In our cleaver a sprung anvil breaks the fibre, but only after the cutting disc has passed. This part rides on a cam on the disc's carrier and holds the anvil up until then.

It is clamped between the anvil and its face piece, whose two M2 screws are 12 mm apart in y. Datum: the underside of the clamped area, midway between the screws, with the anvil at its lowest.

The cam is flat, 2 mm wide, centred at x -3.0, with its top 4.6 mm below the datum. It must lift the anvil 1.4 mm. Its front end moves from y -8 to 8; release the anvil after y 5. The glass runs along x, 3.1 mm below the datum, between y -1 and 1.2; keep 1 mm away. The face piece fills x ±2 below the datum, and the disc x ±1.5.

The spring pushes down with 2 N at y 4. If the carrier is pushed back too early, the cam's end strikes this part with 20 N. 6,000 a year.

The part is a flat with one leg bent down beside the disc, which a progressive die makes from 0.6 mm stainless 304 strip. It rubs on the cam at every cleave, and stainless needs no plating there.

The flat is 5.6 x 16.4 mm with 2.2 mm holes. The leg occupies x -3.2 to -2.6, well inside the cam's width. Its tip reaches 6.0 mm down: 4.6 to the cam plus 1.4 of lift.

The tip lies from y 4 to 6.5, nearly under the spring, so the anvil is hardly cocked. The cam's end leaves it at about 6.5, 1.5 mm before the stroke ends. Elsewhere the leg is only 1.6 mm deep and passes 1.4 mm above the glass.

A cam pushed back meets the tip's upright rear edge. Where the tip joins the leg it is 4.5 mm wide: 20 x 3.8/(0.6 x 4.5²/6) ≈ 38 MPa. Tip corners are rounded to 0.6 mm.

The part in OpenSCAD (millimetres):

```openscad
// Follower.

$fn = 96;

DECK = 38;
FIBRE_Z = DECK + 2;
BAR_HOLE = 2.2;
PAD_T = 1.5;
BLADE_D = 22;
BLADE_Z = FIBRE_Z - BLADE_D / 2;  // the edge stands 0.06 above the underside of the glass
CAM_TOP = 9.5;
LID_Z = 46.5;
FACE_PITCH = 12;
FACE_SEAT = 2.1;
ANVIL_BEND = 0.5;  // how far the pad drops past the fibre's axis
STRIP_T = 0.6;
STRIP_R = 0.6;
STRIP_L = 16.4;
STRIP_LEFT = -3.2;
STRIP_RIGHT = 2.4;
STRIP_SKIRT = 1.6;
TIP_ROOT = 2;
TIP_FRONT = 4;
TIP_REAR = 6.5;
TIP_R = 0.6;
CAM_LIFT = 1.4;
FACE_Z = FIBRE_Z - ANVIL_BEND + PAD_T + FACE_SEAT - LID_Z;
TIP_DEPTH = LID_Z + FACE_Z - (BLADE_Z + CAM_TOP - CAM_LIFT);
eps = 0.01;

// quarter arc about the centre of the strip's bend
function bend(r, from, to) = [
    for (i = [0 : $fn / 4])
        let (a = from + (to - from) * i / ($fn / 4))
        [STRIP_LEFT + STRIP_T + STRIP_R + r * cos(a), -STRIP_R + r * sin(a)]
];

module section() {
    rotate([90, 0, 0])
        linear_extrude(STRIP_L, center = true)
            polygon(concat(
                [[STRIP_RIGHT, STRIP_T], [STRIP_RIGHT, 0]],
                bend(STRIP_R, 90, 180),
                [[STRIP_LEFT + STRIP_T, -TIP_DEPTH - eps], [STRIP_LEFT, -TIP_DEPTH - eps]],
                bend(STRIP_R + STRIP_T, 180, 90)
            ));
}

// the tip rides on the cam, behind the fibre
module side() {
    rotate([90, 0, 90])
        linear_extrude(2 * STRIP_L, center = true)
            offset(r = TIP_R) offset(delta = -TIP_R)
                offset(r = -TIP_R) offset(delta = TIP_R)
                    polygon([
                        [-STRIP_L, STRIP_T + eps], [-STRIP_L, -STRIP_SKIRT],
                        [TIP_ROOT, -STRIP_SKIRT], [TIP_FRONT, -TIP_DEPTH],
                        [TIP_REAR, -TIP_DEPTH], [TIP_REAR, -STRIP_SKIRT],
                        [STRIP_L, -STRIP_SKIRT], [STRIP_L, STRIP_T + eps],
                    ]);
}

module holes() {
    for (y = [-FACE_PITCH / 2, FACE_PITCH / 2])
        translate([0, y, -eps])
            cylinder(d = BAR_HOLE, h = STRIP_T + 2 * eps);
}

module follower() {
    difference() {
        intersection() {
            section();
            side();
        }
        holes();
    }
}

follower();
```
